A small slip clutch protects the gearmotor that turns the robot's camera head. I need its friction lining.

The clutch sits on the motor's shaft. A brass gear runs free on a 12 mm steel hub and is pressed by a spring, with 84 N, toward the hub's collar, which is 17.5 mm in diameter and has a 0.3 mm chamfer, so its flat face ends at 16.9 mm. The gear's teeth have a root diameter of 17.5 mm too. The lining goes between gear and collar, where 0.9 mm remains with the spring fitted.

The whole clutch should slip at about 0.35 N m. The spring's side of the gear already gives 0.09 N m of that. It slips only when someone turns the head by hand, runs dry, and must not stick after months at rest. We build 20 robots a year with one lining each.

The lining must supply about 0.26 N m from 84 N on a very small ring. Between 12.2 and 16.9 mm diameter the effective radius is 7.3 mm, so the friction has to be near 0.26 / (84 × 0.0073) = 0.42. Bare steel on brass, at about 0.15, would give barely 0.1 N m. Cork runs dry at about 0.4 and would give 0.25 N m.

The ring uses the collar's full 17.5 mm and stays out of the teeth. Its bore is 0.2 mm larger than the hub, so it doesn't drag there. The pressure is 84 N on 107 mm², or 0.8 MPa. Handbooks allow a dry cork lining only about 0.1 MPa, so cork would be overloaded eightfold here, and would crush and crumble. I therefore make the ring from a moulded, asbestos-free dry friction lining with a friction of about 0.4, rated for 1 MPa.

I make it 1 mm thick, though the 0.9 mm space counts on cork, which gives by 0.1 mm. The moulded lining hardly gives, so the gear sits 0.1 mm farther from the collar and the spring, at 35 N/mm, presses with 88 N. The lining then supplies 0.4 × 88 × 0.0073 = 0.26 N m and carries 88 / 107 = 0.82 MPa, within its rating. It is bonded to the gear, so that it slips on the steel collar only. Water-jet cutting from sheet needs no die for 20 pieces.

CAD program (OpenSCAD, mm):

```openscad
// Pan clutch disc.

$fn = 96;

PAN_CLUTCH_OD = 17.5;
CLUTCH_D = 12;
CLUTCH_DISC_T = 1;  // moulded, asbestos-free dry friction lining, friction about 0.4, rated for 1 MPa

eps = 0.01;

module clutch_disc(outer) {
    sleeve(CLUTCH_D + 0.2, outer, CLUTCH_DISC_T);
}

// A round part from its bore, its outside diameter and its height.
module sleeve(inner, outer, height) {
    difference() {
        cylinder(d = outer, h = height);
        translate([0, 0, -eps])
            cylinder(d = inner, h = height + 2 * eps);
    }
}

clutch_disc(PAN_CLUTCH_OD);
```
